- Anchors a tractor's sliding drawbar under the rear hitch.
- Datum: rear axle's vertical plane and the tractor's middle; distances run rearward.
- The drawbar, 100 wide and 50 high, slides directly beneath it. A vertical pin of 37 mm at 860 locks the bar in either of two positions; its nut sits on top and clamps the bar upward.
- With the bar pushed in, its 40 mm eye lies at 970 and must stay open from above.
- Two upright hitch cheeks, each 25 thick with outer faces 480 apart, have a step 93 mm high: an upright edge at 825 and, above it, a ledge that runs back to 900. Level with the step's foot lies a plate on which the bar slides, with 3 mm of play.
- Pull: up to 103 kN rearward at the pin.
- Mud, knocks from implements.
- 25 a year.

The cheeks' step is 93 mm high, and the bar with its play takes 53. One thick plate let into the step fills the rest. I take S355, 40 mm thick: its front edge butts against the cheeks' upright edges and its top carries their ledges, so the pull goes into welds on both sides.

It is 480 mm wide at the cheeks and reaches back to 1,030 mm, 40 mm past the eye's hole. Behind the cheeks it tapers to 120 mm.

The pin's 37 mm hole sees 103 kN/(37 × 40) = 70 MPa of bearing pressure. As a beam between the cheeks, 455 mm apart, the plate bends in its own plane with 103 × 0.455/4 = 11.7 kNm. With both holes taken off, its second moment is about 18.5 million mm⁴, which gives 69 MPa at the front edge.

A second hole of 40 mm stands over the bar's eye. The plate is cut and drilled; nothing needs machining, since the nut clamps the bar against the flat underside.

The model, in CadQuery:

```python
"""Drawbar plate. X points forward from the rear axle, so distances to the rear are negative; Z points up from the underside, against which the drawbar is clamped."""

import cadquery as cq

CASE_IN = 215
CASE_T = 25
CASE_OUT = CASE_IN + CASE_T
LINK_T = 40
BALL_END = (37, 45, 80)
DRAWBAR_X = (-1030, 200)
DRAWBAR_EYE = -970
DRAWBAR_LOCK = -860

result = (
    cq.Workplane("XY")
    .polyline([(-825, -CASE_OUT), (-825, CASE_OUT), (-910, CASE_OUT), (DRAWBAR_X[0], 60), (DRAWBAR_X[0], -60), (-910, -CASE_OUT)])
    .close()
    .extrude(LINK_T)
    .edges("|Z and <X")
    .fillet(40)
    .faces(">Z")
    .workplane(origin=(0, 0, 0))
    .pushPoints([(DRAWBAR_EYE, 0)])
    .hole(40)
    .faces(">Z")
    .workplane(origin=(0, 0, 0))
    .pushPoints([(DRAWBAR_LOCK, 0)])
    .hole(BALL_END[0])
)
```
